A drone's battery drops into its frame from above and is changed many times a day. One catch on each side keeps it from jumping out. Datum: the flat seat on the frame beam, at the catch's upright axis.

- Post: a steel sleeve, 10 mm across and 15 mm high, clamped by an M6 screw under an 18 mm washer.
- A rubber ring 3 mm thick goes between catch and washer, and works best squeezed to 2.3 mm.
- Battery: its wall stands 25 mm from the axis. A lug on it reaches to 15.5 mm from the axis, with its top 8.2 mm above the seat and ramps at both ends.
- Upward load: 100 N per catch in a hard landing.
- Turned by gloved fingers without tools; it must stay where it is put.
- Mud, sun, washing. 10,000 a year.

A turn button is the simplest catch that needs no tool and can't get lost. It turns on the steel post, which takes the screw's clamping, so the button itself is never pinched.

Its height follows from the stack: 15 mm of post less 2.3 mm of squeezed rubber gives 12.7 mm. The rubber's friction holds the button open or shut.

The arm is 4.5 mm thick and lies at the top, so its underside is at 8.2 mm, just on the lug. It reaches 23 mm from the axis: 7.5 mm over the lug, and 2 mm short of the battery's wall. Under 100 N it bends about 11 mm from the hub, which makes 1,100 N mm / 67 mm³ = 16 MPa, little for glass-filled nylon.

It is moulded in PA6-GF30. The 20 mm wide arm gives the fingers a hold, and the 10.2 mm bore turns freely on the post.

CAD program (CadQuery, mm):

```python
"""Battery catch. A turn button on each side beam, over a lug of the battery; a squeezed shim keeps it as it is set."""

import cadquery as cq

DRAFT = 1.0  # mouldings
PIN_DRAFT = 0.6  # bores, ribs and seats
CLAMP_GAP = 7.5
BLADE_SLEEVE_D = 10
CATCH_D, CATCH_T, CATCH_REACH, CATCH_SHIM_T, CATCH_SQUEEZE = 20, 4.5, 23, 3, 0.7


def level(z):
    return cq.Workplane("XY", origin=(0, 0, z))


BLADE_SLEEVE = (BLADE_SLEEVE_D, 1.9, 2 * CLAMP_GAP)
CATCH_H = BLADE_SLEEVE[2] - CATCH_SHIM_T + CATCH_SQUEEZE

r = CATCH_D / 2
outline = (
    cq.Sketch()
    .polygon([(r, -r), (r, r), (-CATCH_REACH, r), (-CATCH_REACH, -r), (r, -r)])
    .vertices(">X")
    .fillet(r - 0.5)
    .reset()
    .vertices("<X")
    .fillet(5)
    .reset()
)

hub = level(CATCH_H).circle((CATCH_D - 3.5) / 2).extrude(-CATCH_H, taper=DRAFT)
arm = level(CATCH_H).placeSketch(outline).extrude(-CATCH_T, taper=DRAFT)
bore = level(0).circle((BLADE_SLEEVE_D + 0.2) / 2).extrude(CATCH_H, taper=-PIN_DRAFT)

result = hub.union(arm).cut(bore)
```
